Guests lean on this robot. Its thin top needs props that pass the load to the floor plate.

- Floor plate: 2 mm thick, with a slot 10.5 × 1.5 mm for each prop, which is glued in. Datum: the slot's middle, at the plate's upper face.
- Top: its underside lies 88 mm above. It only rests on the prop and lifts away with the shell.
- Room: another part starts 10 mm behind the slot's middle line. The front is free.
- Load: a 50 N hand is normally shared by two props, but may come down on one.
- Dry indoor use, three a year.

Buckling decides the section. A flat strip of card 20 × 1 mm and 88 mm tall would give way at π² × 3,000 × 1.67/88² = 6 N. Folding the same 1 mm card into a channel, 21 mm wide and 10.5 mm deep outside, stiffens it both ways for two extra folds. Its section is about 39 mm², so even the full 50 N is only 1.3 MPa.

It is laser-cut and folded at a 1 mm inside radius. The flanges point forward, away from the part behind. A tongue 10 mm wide hangs from the web, 2 mm long to end flush under the plate, with chamfered corners to find the slot. The upper end is cut square at 88 mm, with nothing to hook the top as it lifts.

The model, in CadQuery:

```python
"""Post."""

import cadquery as cq

TOP_CARD = 1.5
DECK_CARD = 2
LIGHT_CARD = 1
TONGUE = 10
TONGUE_LEAD = 0.8
TOP_Z = 102
WALL_TOP = TOP_Z - TOP_CARD
DECK_Z = 10.5
DECK_TOP = DECK_Z + DECK_CARD
POST = (20, 10)  # web and flanges of a folded channel


def folded(width, depth, height, radius, thickness):
    """A channel of sheet, its middle width by depth, bent to an inside radius."""
    outside = (
        cq.Workplane("XY", origin=(0, -depth, 0))
        .box(width + thickness, depth + thickness / 2, height, centered=(True, False, False))
        .edges("|Z and >Y")
        .fillet(radius + thickness)
    )
    inside = (
        cq.Workplane("XY", origin=(0, -depth, 0))
        .box(width - thickness, depth - thickness / 2, height, centered=(True, False, False))
        .edges("|Z and >Y")
        .fillet(radius)
    )
    return outside.cut(inside)


def tongue():
    """It hangs from z = 0 through the deck, with a lead-in at each corner."""
    return (
        cq.Workplane("XZ", origin=(0, LIGHT_CARD / 2, 0))
        .polyline(
            [
                (-TONGUE / 2, 0),
                (-TONGUE / 2, -DECK_CARD + TONGUE_LEAD),
                (-TONGUE / 2 + TONGUE_LEAD, -DECK_CARD),
                (TONGUE / 2 - TONGUE_LEAD, -DECK_CARD),
                (TONGUE / 2, -DECK_CARD + TONGUE_LEAD),
                (TONGUE / 2, 0),
            ]
        )
        .close()
        .extrude(LIGHT_CARD)
    )


post = folded(*POST, WALL_TOP - DECK_TOP, LIGHT_CARD, LIGHT_CARD)

result = post.union(tongue(), clean=False)
```
